A robot's turret has an open well through which its wiring is laid. The well needs a lid that keeps fingers and coarse dust out (IP40) and comes off for repairs. 250 a year.

Datum: the turret's vertical axis at its flat top; x to the rear, y sideways.
- The well is 86 mm across.
- The top is flat behind x = −16. In front of that it slopes down at 28°, and the well cuts through the slope too.
- M3 threads lie on a radius of 47, at ±25° and ±80° from the rear.
- Fixed walls stand at y = −52 and, beside the slope only, at y = 51.5.
- The robot's arm turns just above: its hub sweeps a radius of 73 about a level axis at x = −27, 78 above the top. Leaning forward, the arm comes down along the slope; run hard into its stop, it ends about 5 mm above it.
- No load but a hand's push.

The well opens onto two planes, so one flat disc can't close it. I cut the lid from 2 mm 5052 sheet, which takes a 2 mm inside bend without trouble, and fold a flap down by 28° at x = −16. The round part has a radius of 50.5. That laps the well by 7.5 mm. Lid and flap stay at least 1 mm off the walls.

The flap is 33 mm long and passes the well's front edge by about 3 mm. Its corners are rounded to 28 mm, which still covers the opening. All four screws go in the flat part, since the threads are there, and the fold keeps the flap stiff without any. The flap lies about 0.2 mm above the slope, too little for a finger or coarse dirt. At the fold the lid's top is nearly 4 mm below the sweeping arm. When the arm runs hard into its stop, about 3 mm is left there. After tumbling, the lid is painted.

The part in build123d (millimetres):

```python
"""Turret lid."""

import math
from build123d import *

CLEAR = {2: 2.4, 2.5: 2.9, 3: 3.4, 4: 4.5, 5: 5.5, 6: 6.6, 8: 9}
WAYS = {"+X": Vector(1, 0, 0), "-X": Vector(-1, 0, 0), "+Y": Vector(0, 1, 0), "-Y": Vector(0, -1, 0), "+Z": Vector(0, 0, 1), "-Z": Vector(0, 0, -1)}


def polar(radius, angle, centre=(0, 0)):
    return centre[0] + radius * math.cos(math.radians(angle)), centre[1] + radius * math.sin(math.radians(angle))


LID_R, LID_T, LID_BEND, LID_FLAP, LID_SCREWS = 50.5, 2, 2, (33, 50.5, 28), [polar(47, a) for a in (-80, -25, 25, 80)]  # flap: length, half width, corner
SCOOP_X, SCOOP_SLOPE = -16, 28  # the top slopes down from here, so that the arm can reach down and run into its stop


def spot(way, level, at=(0, 0)):
    u, v = at[:2]
    return Vector({"X": (level, u, v), "Y": (u, level, v), "Z": (u, v, level)}[way[1]])


def facing(way, level, at=(0, 0), turn=0):
    """The place of a round part whose z looks along way; its x lies along the first of the two other axes."""
    return Location(Plane(spot(way, level, at), x_dir=spot(way, 0, polar(1, turn)), z_dir=WAYS[way]))


def tangents(circles, inset=0.0):
    """An outline runs anticlockwise round circles (u, v, radius; negative for a hollow curve): each arc's start, middle and end."""
    circles = [(u, v, r - inset) for u, v, r in circles]
    normals = [math.degrees(math.atan2(b[1] - a[1], b[0] - a[0]) - math.acos((a[2] - b[2]) / math.dist(a[:2], b[:2]))) for a, b in zip(circles, circles[1:] + circles[:1])]
    arcs = []
    for (u, v, r), start, end in zip(circles, normals[-1:] + normals, normals):
        sweep = (end - start) % 360 - 360 * (r < 0)
        arcs.append([polar(r, start + sweep * part, (u, v)) for part in (0, 0.5, 1)])
    return arcs


def outline(way, level, circles, inset=0.0):
    """The face inside an outline, looking along way."""
    if len(circles) == 1:
        return Face(Wire.make_circle(circles[0][2] - inset, Plane(facing(way, level, circles[0]))))
    arcs = [[spot(way, level, p) for p in arc] for arc in tangents(circles, inset)]
    edges = [edge for arc, following in zip(arcs, arcs[1:] + arcs[:1]) for edge in (Edge.make_three_point_arc(*arc), Edge.make_line(arc[2], following[0]))]
    face = Face(Wire(edges))
    return face if face.normal_at().dot(WAYS[way]) > 0 else -face


def prism(way, start, end, circles, inset=0.0, draft=0.0, mode=Mode.ADD):
    """Extrudes an outline along way from one level to another."""
    return extrude(outline(way, start, circles, inset), amount=abs(end - start), taper=draft, mode=mode)


length, half, corner = LID_FLAP
hinge_line = Axis((SCOOP_X, 0, -LID_BEND), (0, -1, 0))
with BuildPart() as lid:
    prism("+Z", 0, LID_T, [(0, 0, LID_R), (SCOOP_X - corner, half - 3, 3), (SCOOP_X - corner, 3 - half, 3)])
    split(bisect_by=Plane.YZ.offset(SCOOP_X), keep=Keep.TOP)
    root = lid.faces().sort_by(Axis.X)[0]
    revolve(root, hinge_line, SCOOP_SLOPE)
    extrude(root.rotate(hinge_line, SCOOP_SLOPE), amount=length)
    fillet([edge for edge in lid.edges() if abs(edge.length - LID_T) < 0.01 and edge.center().X < SCOOP_X - length / 2], corner)
    with Locations(*LID_SCREWS):
        Hole(CLEAR[3] / 2)

result = lid.part
```
